Job: shut the flap of an outdoor socket, 20,000 a year.

Take the hinge pin's axis as datum, y up, z forward. The pin is 4 mm across. Two knuckles of the flap leave 18.4 mm between them along it. When shut, the flap's back face is a plane 4.3 mm in front of the axis, and it ends 5.5 mm above it. To shut the flap, push that face forward above the pin. The fixed frame has its floor 8 mm behind the axis and is 2.5 mm thick there; it can have a hole for an end of the spring, anywhere below the pin.

Opening turns the flap by 106°, its top edge moving back. Torque: at least 40 N mm shut, to bend a seal; at most 250 N mm open, so that one finger lifts it.

Rain, −25 to +45 °C, two openings a day for ten years.

A torsion spring round the pin needs no room of its own. Stainless spring wire stands the rain.

The flap's face limits the coil to a radius of 4.3. With 1.1 mm wire on a mean diameter of 7.1, the outside is 4.1 free and 4.05 with the flap shut. There are 13.1 turns at 1.2 pitch, 16.8 mm with the wire, which leaves room for the 0.2 turn that the preload adds and the 0.3 turn that opening adds. The coil tightens as it winds, but its bore stays above 5.6, clear of the pin.

The rate is about 47 N mm per radian. Fitted with 62° of preload it gives 51 N mm shut; at 62 + 106 = 168° it gives 138 N mm. Bending stress is then about 1,200 MPa, high but usual for such wire at this number of cycles.

The program draws the spring's free shape, for the winder. Wound to the shape in which it sits with the flap shut, it would have no preload and give 0 N mm shut, where 40 is needed. So the flap leg stands 62° further forward, which makes 13 turns and 25° instead of 13 turns and 87°.

One leg, 10.2 long, runs straight back into a hole in the frame's floor. The other, 5 long, is turned back by those 62° at fitting, and then lies almost flat behind the flap above the pin. Both leave the coil along its tangent, so the wire has no sharp bends.

The part in FreeCAD (millimetres):

```python
"""Flap spring in its free shape, for the winder; the shut flap holds its leg 62 degrees further back."""

import math

import FreeCAD as App
import Part
from FreeCAD import Vector

WIRE = 1.1
COIL_R = 3.55  # 3.5 with the flap shut
COIL_PITCH = 1.2
COILS = 13
PRELOAD = 62
COIL_ANGLE = 87 - PRELOAD  # 87 with the flap shut
COIL_L, COLLAR_LEG, FLAP_LEG = COIL_PITCH * (COILS + COIL_ANGLE / 360), 10.2, 5

angle = math.radians(COIL_ANGLE)
coil_start = Vector(-COIL_L / 2, -COIL_R, 0)
coil_end = Vector(COIL_L / 2, -COIL_R * math.cos(angle), COIL_R * math.sin(angle))

# Collar leg, coils and flap leg, about the hinge's axis.
collar_leg = Part.makeCylinder(WIRE / 2, COLLAR_LEG, coil_start - Vector(0, 0, COLLAR_LEG), Vector(0, 0, 1))

helix = Part.makeHelix(COIL_PITCH, COIL_L, COIL_R, 0, True)
helix.Placement = App.Placement(
    Vector(-COIL_L / 2, 0, 0),
    App.Rotation(Vector(0, -1, 0), Vector(0, 0, -1), Vector(1, 0, 0)),
)
profile = Part.Wire(Part.makeCircle(WIRE / 2, coil_start, Vector(0, 0, 1)))
coil = Part.Wire(helix.Edges).makePipeShell([profile], False, True)

flap_leg = Part.makeCylinder(WIRE / 2, FLAP_LEG, coil_end, Vector(0, 0, 1))
flap_leg.rotate(coil_end, Vector(1, 0, 0), -COIL_ANGLE)  # turned with the coil, so that their seams meet

# The three skins are sewn into one, without the discs where they meet.
skin = Part.makeCompound([
    face for run in (collar_leg, coil, flap_leg) for face in run.Faces
    if all((face.CenterOfMass - joint).Length > WIRE for joint in (coil_start, coil_end))
])
skin.sewShape(0.001)
spring = Part.makeSolid(skin)
if spring.Volume < 0:  # inside out
    spring.reverse()

result = spring
Part.show(result)
```
